Under a 4.2 kg battery that stands in a metal tray we need something soft, so that it neither rattles nor wears on the screw heads. One per boat, 100 boats a year.

Measure from the middle of the tray's floor. The floor is 55 mm wide between the sides, but only the middle 50 mm is flat, because the bends have a 2.5 mm inside radius. The battery's foot is 216 × 54 mm with edges rounded to a 5 mm radius, and blocks stand just beyond its ends.

Four M4 button heads, 7.6 mm across and 2.3 mm high, stand at ±50 mm along and ±13 mm across. Two nuts, 6.3 mm across and 1.5 mm high, stand at ±72 mm on the middle line; their screws end 1.7 mm above the floor.

The place is damp. The battery is pulled out and put back after each trip.

The tallest thing under the battery is a 2.3 mm screw head. A mat 5 mm thick keeps the battery 2.7 mm above it, with room for the rubber to give. Inside its rounded edges the battery stands on 206 × 44 mm, less the holes. The pressure is only 41 N / 8,700 mm² = 4.7 kPa, so it hardly sinks.

It is 216 × 49 mm. That covers the battery's length and stays on the flat of the floor, clear of the bends, so the edges do not ride up.

Four 9 mm holes clear the heads, and two 7 mm holes fit round the strap nuts. The nuts locate the mat while its glue sets, as the four screws go in later. A 9 mm hole would let the mat slip 1.35 mm round a 6.3 mm nut, and the heads have only 0.7 mm to spare. The 7 mm holes leave 0.35 mm, so the mat stays clear of the heads.

I use EPDM, which stands damp and grips the battery's case. It is laser-cut from sheet with 4 mm corners.

The model, in CadQuery:

```python
"""Battery mat."""

import cadquery as cq

BEND_R = 2.5
BATTERY = (216, 54, 190)
BATTERY_HOLES = (100, 26)
STRAP_X = 72
MAT_T = 5

result = (
    cq.Workplane("XY")
    .rect(BATTERY[0], BATTERY[1] - 2 * BEND_R)
    .extrude(MAT_T)
    .edges("|Z")
    .fillet(4)
    .cut(cq.Workplane("XY").rarray(*BATTERY_HOLES, 2, 2).circle(9 / 2).extrude(MAT_T))
    # the strap nuts locate the mat
    .cut(cq.Workplane("XY").rarray(2 * STRAP_X, 1, 2, 1).circle(7 / 2).extrude(MAT_T))
)
```
